Please design the body of a linear ball bushing, 50,000 a year. Measure from its axis and mid-length, z = 0.

It is 45 mm long and fits a 32 H7 housing. A flange with a 32.2 H7 bore stays on it from z = -22.5 to -15. Inside, 3.175 mm balls run on a 20 mm shaft in five rows 72° apart, the first 36° from a flange side's normal, loaded over z = ±14.3. Returning balls have their centres at radius 12.74. A 28.7 mm plastic cage slides in from +z; its channels over the loaded rows, 3.4 wide, must key it.

Each end takes a split ring (30.4 free, 0.8 thick, outer face at 20.6), then a seal: body 29.2, bead 30.4 free at 21.1 to 21.75, squeezed 0.25 a side.

Worst load is 1,100 N toward one row, about 124 N a ball, with 1,370 N as an overload.

The balls need a hard track, and the flange has to stay on for good. I turn the sleeve from seamless tube, copper braze the flange on, then harden and grind. 16MnCr5 bears the brazing heat and takes a hard case afterwards. The flange seat is 32.25 mm, a light press.

Five lands, 26.35 mm across (20 + 2 × 3.175) and 3 mm wide, carry the rows and key the cage. Returning balls reach radius 14.33, so broached reliefs 28.9 mm across clear them. Each land is parallel for 27.6 mm, then drops 0.025 mm over 1.2 mm so that balls take up load gently, and ends in a 20° ramp.

The ends open to 29.2 mm, wider than the broach. The ring's groove is 30.2 mm by 0.9, which leaves 0.9 mm of wall at the front end. The seal's undercut is 29.9 mm by 0.7, too narrow for the 0.8 mm ring to drop into on its way past.

The part in OpenSCAD (millimetres):

```openscad
// Sleeve. Origin in the middle; the flange is brazed on the -z end.

$fn = 192;

SHAFT_D = 20;
SLEEVE_D = 32;
LENGTH = 45;
FLANGE_T = 8;
RECESS_DEPTH = 0.5;
FLANGE_BORE = 32.2;
SEAT_GRIP = 0.05;  // a light press centres the flange and holds it square in the furnace; copper wicks through it
CIRCUITS = 5;
FIRST_ROW = 36;
BALL_D = 3.175;  // 1/8 inch
END = LENGTH / 2;
SEAT_D = FLANGE_BORE + SEAT_GRIP;
RIM_CHAMFER = 0.4;
MOUTH_D = 29.2;
MOUTH_CHAMFER = 0.2;
RACE_D = SHAFT_D + 2 * BALL_D;
LAND_W = 3;
LAND_L = 27.6;  // the parallel part
LAND_FLANK = 20;
CROWN_L = 1.2;  // a ground run-in at each end, deeper than a ball's squeeze at the static rating
CROWN_DROP = 0.025;
RAMP_ANGLE = 20;
RELIEF_D = 28.9;
RELIEF_CORNER = 0.3;
GROOVE_D = 30.2;  // for the end ring
GROOVE_W = 0.9;
SHOULDER_W = 0.5;  // of the mouth's diameter, between the ring's groove and the seal's
UNDERCUT_D = 29.9;  // holds the seal's bead; too narrow for the ring to drop in
UNDERCUT_W = 0.7;
CROWN_R = RACE_D / 2 + CROWN_DROP;
CROWN_END = LAND_L / 2 + CROWN_L;
RAMP_END = CROWN_END + (MOUTH_D / 2 - CROWN_R) / tan(RAMP_ANGLE);
SEAL_SUNK = 0.3;
SEAL_T = 1.6;
SEAL_Z = END - SEAL_SUNK - SEAL_T;

// A wedge across one land, from inside the race to beyond the relief.
module land_outline() {
    x0 = RACE_D / 2 - 1;
    x1 = MOUTH_D / 2;
    y0 = LAND_W / 2 + (x0 - RACE_D / 2) * tan(LAND_FLANK);
    y1 = LAND_W / 2 + (x1 - RACE_D / 2) * tan(LAND_FLANK);
    polygon([[x0, -y0], [x1, -y1], [x1, y1], [x0, y0]]);
}

// The room for the returning balls, between the lands.
module relief_section() {
    offset(r = RELIEF_CORNER) offset(delta = -RELIEF_CORNER)
        difference() {
            circle(d = RELIEF_D);
            for (i = [0 : CIRCUITS - 1])
                rotate(FIRST_ROW + i * 360 / CIRCUITS) land_outline();
        }
}

root = FLANGE_T - RECESS_DEPTH - END;
mouth = MOUTH_D / 2;
undercut = SEAL_Z + SHOULDER_W;

inside = [
    [RACE_D / 2, LAND_L / 2],
    [CROWN_R, CROWN_END],
    [mouth, RAMP_END],
    [mouth, SEAL_Z - GROOVE_W],
    [GROOVE_D / 2, SEAL_Z - GROOVE_W],
    [GROOVE_D / 2, SEAL_Z],
    [mouth, SEAL_Z],
    [mouth, undercut],
    [UNDERCUT_D / 2, undercut],
    [UNDERCUT_D / 2, undercut + UNDERCUT_W],
    [mouth, undercut + UNDERCUT_W],
    [mouth, END - MOUTH_CHAMFER],
    [mouth + MOUTH_CHAMFER, END]
];
outside = [
    [SLEEVE_D / 2 - RIM_CHAMFER, END],
    [SLEEVE_D / 2, END - RIM_CHAMFER],
    [SLEEVE_D / 2, root],
    [SEAT_D / 2, root],
    [SEAT_D / 2, RIM_CHAMFER - END],
    [SEAT_D / 2 - RIM_CHAMFER, -END]
];

module sleeve() {
    difference() {
        rotate_extrude()
            polygon(concat(
                inside,
                outside,
                [for (i = [len(inside) - 1 : -1 : 0]) [inside[i][0], -inside[i][1]]]
            ));
        linear_extrude(height = LENGTH, center = true) relief_section();
    }
}

sleeve();
```
